Please design the starboard propeller of a twin-thruster survey boat, 100 a year. It turns clockwise seen from astern when driving ahead. The port one is of the opposite hand, and the two must not be confused.

Zero is the rear face of the motor's bell, forward positive. The bell is 43 mm across and 46 mm long, with a boss 12 mm across behind it. Its rear face has M3 threads at 13 mm to left and right, and four 4 mm flushing holes at ±9, ±9 mm that must stay open. The motor's base begins at 44, 47 mm across, with arms from 47. A tail cone, also 47 mm across, begins at −8. The duct's radius is 38.7 mm.

The motor gives 450 W at 5,300 rpm, 0.8 N m, and we expect 80 N of thrust. The water holds sand, weed and salt.

Three blades, 75 mm across with 90 mm of pitch, leave 1.2 mm to the duct. Glass-filled nylon is tough enough for weed and grit, and moulding repeats the twisted blades without hand work.

The hub is a sleeve that slips over the bell, with 0.1 mm of room all round at its rear end. It runs from −3 to 43, about 2 mm thick, and stops 1 mm short of the base. It swells slightly from 47 to 48.2 mm at the blades, so that the mould can open along the axis both ways. It is a plain 48.2 mm from 23 to 41 and tapers only beyond, because the blade roots slant from 24 to 40: with a swell that peaked at 32 alone, the hub beside them would be undercut by up to 0.14 mm. The plain length has no draft, but the nylon shrinks away from the mould there. Its 3 mm floor has the boss hole, two screw holes and the four flushing holes.

The blades thin from 3.4 mm at the hub to 2.2 mm at the tip. Each carries 27 N about 8 mm out from the hub, which gives 6 MPa at a 31 × 3.4 mm root.

A dimple, 5 mm across and 1 mm deep in the rear face, marks this hand.

CAD program (CadQuery, mm):

```python
"""Right propeller. x runs forward along the axis; its zero lies 23 mm ahead of the bell's rear face, the brief's zero."""

import math
import cadquery as cq

SIDES = (-1, 1)  # starboard, port
M3_CLEAR = 3.4
DRAFT = 0.6
HUB_R = 23.5
STATOR_FORE = 20
BELL_D = 43
BELL_BACK = -23
BELL_BOSS_D = 12
FLUSH_D, FLUSH_HOLES = 4, [(9 * y, 9 * z) for y in SIDES for z in SIDES]  # let water through the motor, and air and grit out
PROP_R, PROP_PITCH, PROP_X, PROP_BACK, PROP_SCREW_Y, PROP_CREST_R, BLADES = 37.5, 90, 9, -26, 13, 24.1, 3
BLADE_SECTIONS = [(17, 24, 3.8), (24, 31, 3.4), (31, 37, 2.8), (38, 32, 2.2)]  # radius, chord, thickness
CREST_AFT, CREST_FORE = 0, 18  # the hub is plain between them, past both ends of the blade roots


def long_section(*points):
    """(radius, x) corners, revolved about x."""
    plane = cq.Plane(origin=(0, 0, 0), xDir=(1, 0, 0), normal=(0, 1, 1))
    return cq.Workplane(plane).polyline([(x, r) for r, x in points]).close().revolve(360, (0, 0, 0), (1, 0, 0))


def across(x):
    """A workplane in (y, z), stood across the x axis."""
    return cq.Workplane("YZ", origin=(x, 0, 0))


def drafted(r, length):
    return r + length * math.tan(math.radians(DRAFT))


def blade_angle(r):
    """From the axis to a blade's chord."""
    return 90 - math.degrees(math.atan(PROP_PITCH / (2 * math.pi * r)))


def make_left_propeller():
    bore = BELL_D / 2 + 0.1
    sections = [
        cq.Workplane("XY", origin=(PROP_X, 0, r)).ellipse(chord / 2, thickness / 2, rotation_angle=blade_angle(r)).val()
        for r, chord, thickness in BLADE_SECTIONS
    ]
    blade = cq.Workplane(obj=cq.Solid.makeLoft(sections)).intersect(across(PROP_BACK).circle(PROP_R).extrude(50))

    propeller = long_section(
        (0, PROP_BACK),
        (HUB_R, PROP_BACK),
        (PROP_CREST_R, CREST_AFT),
        (PROP_CREST_R, CREST_FORE),
        (PROP_CREST_R - 0.2, STATOR_FORE),
        (0, STATOR_FORE),
    )  # plain along the blade roots, drafted beyond
    for k in range(BLADES):
        propeller = propeller.union(blade.rotate((0, 0, 0), (1, 0, 0), 360 / BLADES * k))
    return (
        propeller
        .cut(long_section((0, BELL_BACK), (bore, BELL_BACK), (drafted(bore, STATOR_FORE - BELL_BACK), STATOR_FORE), (0, STATOR_FORE)))  # fits over the bell
        .cut(across(PROP_BACK).circle((BELL_BOSS_D + 0.1) / 2).extrude(10))
        .cut(across(PROP_BACK).pushPoints([(PROP_SCREW_Y * side, 0) for side in SIDES]).circle(M3_CLEAR / 2).extrude(10))
        .cut(across(PROP_BACK).pushPoints(FLUSH_HOLES).circle(FLUSH_D / 2).extrude(10))
    )


left = make_left_propeller()
propeller = left.mirror("XZ").cut(
    across(PROP_BACK).center(0, PROP_SCREW_Y).circle(5 / 2).extrude(1)
)  # a dimple tells the two hands apart

result = propeller
```
